This part is one side of a 101.6 mm cube module in a walking robot, and six of them must form the cube's structure. A 1.6 mm skin covers it, so its outer surface lies 1.6 mm inside the cube's side. It carries 7.4 V, ground and a serial line at up to 8 A between four connectors centred 42.2 mm from the middle on both axes. Around each of them sit two disc magnets, 4.76 mm in diameter, 41.3 mm out and 12 mm apart. M2 screws at 36.9 mm hold brackets behind it. A lock of 34.1 mm radius passes through the middle with its arms toward the connectors, then turns 45° under bars that lie 32.4 to 35.9 mm out. Production is 175 a year, and all should be alike.

The part must be both structure and wiring, so it is a 1.6 mm FR4 circuit board, routed by a board house.

Each tip is half finger and half recess, with 0.1 mm of play. Six identical boards therefore interlock, and can be soldered at their corners. A router relief of 0.5 mm radius is cut into the finger, not the recess, so the solder lands reach right into the corner.

The window's edge at the tips is 34.8 mm out, which passes the lock by 0.7 mm. The struts keep the given 3.5 mm width.

With a plain square outline, the 4.95 mm magnet holes would just touch the edge. The outline therefore swells around them and leaves about 1.4 mm of board. The holes are 0.19 mm larger than the magnets, for glue. Screw holes are 2.2 mm.

The part in CadQuery (millimetres):

```python
"""Face board. z = 0 is its outer surface, 1.6 mm inside the cube's side, and z points into the cube."""

import math
import cadquery as cq

PITCH = 101.6
HALF = PITCH / 2
FACE_EDGE, FACE_WINDOW = HALF, 45.8  # |u| + |v| on a strut's outer and inner edge
FACE = 3.2
BOARD = 1.6
OVERLAY = FACE - BOARD
GUSSET_EDGE, FLARE = 52.8, (14, 9)  # the outline swells round the magnets, between these values of |v|
BOARD_GUSSET_R = 34.8
WINDOW_FILLET = 8
FINGER_PLAY, FINGER_RELIEF = 0.1, 0.5
MAGNET_R = 41.3
MAGNET_GAP = 12
MAGNET_HOLE = 4.95
SCREW_R = 36.9
SCREW_HOLE = 2.2
CORNERS = (0, 90, 180, 270)


def turned(points, angle):
    c, s = math.cos(math.radians(angle)), math.sin(math.radians(angle))
    return [(u * c - v * s, u * s + v * c) for u, v in points]


def all_round(points):
    """The points of one corner, at all four."""
    return [p for angle in CORNERS for p in turned(points, angle)]


def octagon(diagonal, flat):
    """A square on its corner, with the corners cut off."""
    return all_round([(flat, flat - diagonal), (flat, diagonal - flat)])


def fingered(tip):
    """A face's outline: each tip is half finger and half recess, so that six equal faces interlock."""
    recess = tip - BOARD - FINGER_PLAY
    flare = [(FACE_EDGE - FLARE[0], FLARE[0]), (GUSSET_EDGE - FLARE[1], FLARE[1])]
    recess_side = [*[(u, -v) for u, v in flare], (recess, recess - GUSSET_EDGE), (recess, FINGER_PLAY)]
    # router relief, in the finger so that the lands reach the corner
    relief = [(recess + FINGER_RELIEF, FINGER_PLAY + FINGER_RELIEF), (recess + 2 * FINGER_RELIEF, FINGER_PLAY)]
    finger_side = [(tip, FINGER_PLAY), (tip, GUSSET_EDGE - tip), *reversed(flare)]

    outline = cq.Workplane("XY").moveTo(*turned(finger_side, -90)[-1])
    for angle in CORNERS:
        outline = (
            outline.polyline(turned(recess_side, angle), includeCurrent=True)
            .threePointArc(*turned(relief, angle))
            .polyline(turned(finger_side, angle), includeCurrent=True)
        )
    return outline.close()


MAGNETS = all_round([(MAGNET_R, -MAGNET_GAP / 2), (MAGNET_R, MAGNET_GAP / 2)])
SCREWS = all_round([(SCREW_R, 0)])

window = (
    cq.Workplane("XY")
    .polyline(octagon(FACE_WINDOW, BOARD_GUSSET_R))
    .close()
    .extrude(BOARD)
    .edges("|Z")
    .fillet(WINDOW_FILLET)
)

board = (
    fingered(HALF - OVERLAY)
    .extrude(BOARD)
    .cut(window)
    .pushPoints(MAGNETS)
    .circle(MAGNET_HOLE / 2)
    .cutThruAll()
    .pushPoints(SCREWS)
    .circle(SCREW_HOLE / 2)
    .cutThruAll()
)

result = board
```
